- Drain connection under a drone's spray tank. Liquid leaves here for the pumps at 1.5 l/min.
- The tank is blown HDPE with a 3 mm wall. Its nearly flat underside has a 25 mm round hole, and the inside cannot be reached. The underside rises by 1° to either side of the mould's parting line, which runs through the middle of the hole.
- A screw cap closes the neck from below: M30 x 1.5 thread, skirt 10 mm deep, with a flat rubber gasket of 28.4 mm outside and 19 mm inside diameter.
- A thimble strainer stands in the mouth and is cleaned daily. Its flange is 24 mm across and 1 mm thick, its body 22 mm long, tapering from 20.6 mm across under the flange to 16.6 mm at the tip.
- The gasket must seal on the neck itself, not on the strainer.
- The joint to the tank must never leak, with crop chemicals inside and vibration in flight.
- The works has no moulds that unscrew threads.
- 10,000 a year.

A joint that can be reached from one side only, and must never leak, is best welded. So the neck is HDPE like the tank, injection-moulded and spin-welded on. A 24.6 mm spigot centres it in the hole, a 38 mm flange lies on the wall, and four lugs on the flange let the welding head drive it. The wall slopes away from the flat flange by 19 x tan 1° = 0.33 mm at its rim, so the weld must sink 0.5 mm to close all round.

The spigot is 0.4 mm smaller than its hole. At the full 25 mm it could bind there as it spins and hold the flange off the wall.

The thread is cut on a lathe after moulding, as no mould here can unscrew it. It starts 2.5 mm behind the mouth, which leaves a plain sealing lip. The neck is 16 mm long, so the cap's skirt stays 4 mm clear of the flange.

The bore is 21 mm at the mouth, for the strainer. Its draft narrows it to 20.6 mm at the tank's end, which still clears the tapered strainer. The strainer's flange lies in a recess of 24.4 mm, 1.3 mm deep, so it sits 0.3 mm inside the lip and the gasket meets the lip first.

The spigot is only 2.5 mm long. Once the weld has sunk 0.5 mm, it reaches just through the 3 mm wall and ends level with the tank's floor, and the strainer's tip stands free in the tank. A spigot of 8 mm would surround the whole strainer, but it would stand 5.5 mm above the floor. The pool behind it could not run out, and rinsing would only thin it.

CAD program (build123d, mm):

```python
"""Outlet neck. Its strainer lies sunk inside the sealing lip. Spin-welded to the tank by the four lugs of its flange.
Drawn upside down: the mouth is at z = 0, and the tank's underside at z = -16."""

import math
from build123d import *

DRAFT = 1
CORE_DRAFT = 0.6
GASKET_SQUEEZE = 0.3
NECK_SPIGOT = 2.5  # ends level with the tank's floor once the weld has sunk 0.5 mm
SPIN_GAP = 0.4  # on the diameter: lets the spigot spin in its hole
STRAINER_FLANGE, OUTLET_RECESS = 1, 24.4
STRAINER_SEAT = STRAINER_FLANGE + GASKET_SQUEEZE
OUTLET_D = 30
OUTLET_L = 16
OUTLET_BORE = 21
OUTLET_PITCH = 1.5
OUTLET_HOLE, OUTLET_THREAD = 25, (-2.5, -12.4)
ADD = Mode.ADD
CUT = Mode.SUBTRACT


def tan(degrees):
    return math.tan(math.radians(degrees))


def outline(points, plane=Plane.XY, r=0):
    """A sketch of a polygon, with corners of radius r."""
    with BuildSketch(plane, mode=Mode.PRIVATE) as sketch:
        Polygon(*points, align=None)
        if r:
            fillet(sketch.vertices(), r)
    return sketch.sketch


def plane_at(at):
    return at if isinstance(at, Plane) else Plane(at) if isinstance(at, Location) else Plane(Pos(*at))


def lathe(points, at=(0, 0), mode=ADD):
    """Revolves an outline of (radius, height) about the z axis of at."""
    at = plane_at(at)
    return revolve(outline(points, Plane(at.origin, x_dir=at.x_dir, z_dir=-at.y_dir)), Axis(at.origin, at.z_dir), mode=mode)


def peg(d, z0, z1, at=(0, 0), draft=0, mode=ADD):
    """A round boss of diameter d at z0, which narrows toward z1 by its draft."""
    return lathe([(0, z0), (d / 2, z0), (d / 2 - abs(z1 - z0) * tan(draft), z1), (0, z1)], at, mode)


def bore(d, z0, z1, at=(0, 0), draft=0):
    return peg(d, z0, z1, at, draft, CUT)


def prism(points, z0, z1, at=(0, 0), r=0, draft=0, mode=ADD):
    """Extrudes a polygon from z0 to z1, narrowing by its draft."""
    plane = plane_at(at).offset(z0)
    face = outline(points, plane, r).face()
    way = plane.z_dir * math.copysign(1, z1 - z0)
    return extrude(face if face.normal_at().dot(way) > 0 else -face, abs(z1 - z0), dir=way, taper=draft, mode=mode)


def oblong(w, h, x=0, y=0):
    return [(x - w / 2, y - h / 2), (x + w / 2, y - h / 2), (x + w / 2, y + h / 2), (x - w / 2, y + h / 2)]


def minor(d, pitch):
    """The bore of a metric nut thread."""
    return round(d - 1.08 * pitch, 1)


r, spigot, start = OUTLET_D / 2, (OUTLET_HOLE - SPIN_GAP) / 2, OUTLET_THREAD[0]
lip, seat, end = minor(OUTLET_D, OUTLET_PITCH) / 2 - 0.3, -OUTLET_L, -OUTLET_L - NECK_SPIGOT
with BuildPart() as neck:
    lathe([(0, 0), (lip - 0.1, 0), (lip, start), (r, start - OUTLET_PITCH / 2), (r, seat + 2), (r + 4, seat + 2), (r + 4, seat), (spigot, seat), (spigot - 0.1, end + 0.5), (spigot - 0.5, end), (0, end)])
    for turn in (45, 135):
        prism(oblong(OUTLET_D + 14, 6), seat, seat + 2, Rot(0, 0, turn), r=1, draft=DRAFT)
    bore(OUTLET_BORE, 0, end, draft=CORE_DRAFT)
    bore(OUTLET_RECESS, 0, -STRAINER_SEAT)

result = neck.part
```
